As a robot finger closes, this link makes its middle joint bend along with the knuckle.

It runs between two pins, each 2.92 mm in diameter with 1.7 mm between its seats. Take the fixed pin, in front of the palm, as datum. With the finger open, the moving pin is 30.7 mm behind it and 20.5 mm above. With the finger closed, it is 10 mm behind and 35.5 mm above.

The palm's edge stands in the way: it runs from 9 to 13 mm behind the fixed pin and reaches 5.5 mm above it. The link must never touch it.

As the finger grips, the link is pushed end to end with up to 30 N, with thousands of strokes a day, indoors. Order quantity is 1600 a year.

A straight strip 4.5 mm wide would cut about 2 mm into the palm's front edge when the finger is open. The link therefore climbs over the edge in one bend and dips to the moving pin in a second, both with a 7.5 mm radius on the centreline. That leaves about 1.8 mm over the palm, and closing lifts the link further away.

The bends cost strength. The strip strays up to 7.7 mm from the line between the pins, so 30 N bends it with 230 N mm. At 4.5 x 1.5 mm that would be 45 MPa in a straight bar, but is about 57 MPa on the inside of so tight a bend, plus 4 MPa of direct push. Stainless steel takes this for good; acrylic thin enough for the gap would not. The push doesn't buckle the steel either: at 1.5 mm thick and 47 mm long, measured round the bends, that would take about 1000 N. The bends yield first, at about 100 N, where their stress reaches the 210 MPa or so that 304 stainless steel bears.

The shape is flat, so the laser cuts it directly from 1.5 mm sheet, which leaves 0.1 mm of play on each side. The eyes are 6 mm across, reamed to 3 mm to run on the pins. Tumbling takes off the burrs.

The model, in build123d:

```python
"""Finger S-link."""

import math
from build123d import *

STRIP = 1.5
FINGER = dict(pip=(6, 45), dip=(-3, 39), tip=(-6.5, 28), lever=(9.5, -5.5), ear=(-2.5, 45), pin=(0.7, -14), tail=(5.3, -10.1), stop=(-2, 25.7), anchor=(-24, 10.5))
LINK_W, LINK_EYE_D, LINK_BORE = 4.5, 6, 3
FINGER_S_BENDS = [(8.5, 3.5, -7.5), (22, 14.5, 7.5)]


def polar(r, degrees, centre=(0, 0)):
    return (centre[0] + r * math.cos(math.radians(degrees)), centre[1] + r * math.sin(math.radians(degrees)))


def plus(*points):
    return tuple(map(sum, zip(*points)))


def minus(a, b):
    return tuple(p - q for p, q in zip(a, b))


def contour(circles):
    """The face within the tangents round circles (x, y, r), counter-clockwise; r < 0 is a hollow, r = 0 a corner."""
    ways = [math.degrees(math.atan2(b[1] - a[1], b[0] - a[0]) - math.acos((a[2] - b[2]) / math.dist(a[:2], b[:2]))) for a, b in zip(circles, circles[1:] + circles[:1])]
    edges = []
    for k, (x, y, r) in enumerate(circles):
        come, go, after = ways[k - 1], ways[k], circles[(k + 1) % len(circles)]
        if r:
            half = come + ((go - come) % 360 if r > 0 else -((come - go) % 360)) / 2
            edges.append(Edge.make_three_point_arc(*(polar(r, way, (x, y)) for way in (come, half, go))))
        edges.append(Edge.make_line(polar(r, go, (x, y)), polar(after[2], go, after[:2])))
    return Face(Wire(edges))


def s_link_end(s):
    return minus(plus(s["pip"], s["pin"]), s["anchor"])


end = s_link_end(FINGER)
bends = FINGER_S_BENDS

half = LINK_W / 2
with BuildPart() as strip:
    with BuildSketch():
        add(contour([(0, 0, half), *[(x, y, half + r) for x, y, r in bends], (*end, half), *[(x, y, half - r) for x, y, r in reversed(bends)]]))
        with Locations((0, 0), end):
            Circle(LINK_EYE_D / 2)
            Circle(LINK_BORE / 2, mode=Mode.SUBTRACT)
    extrude(amount=STRIP)

result = strip.part
```
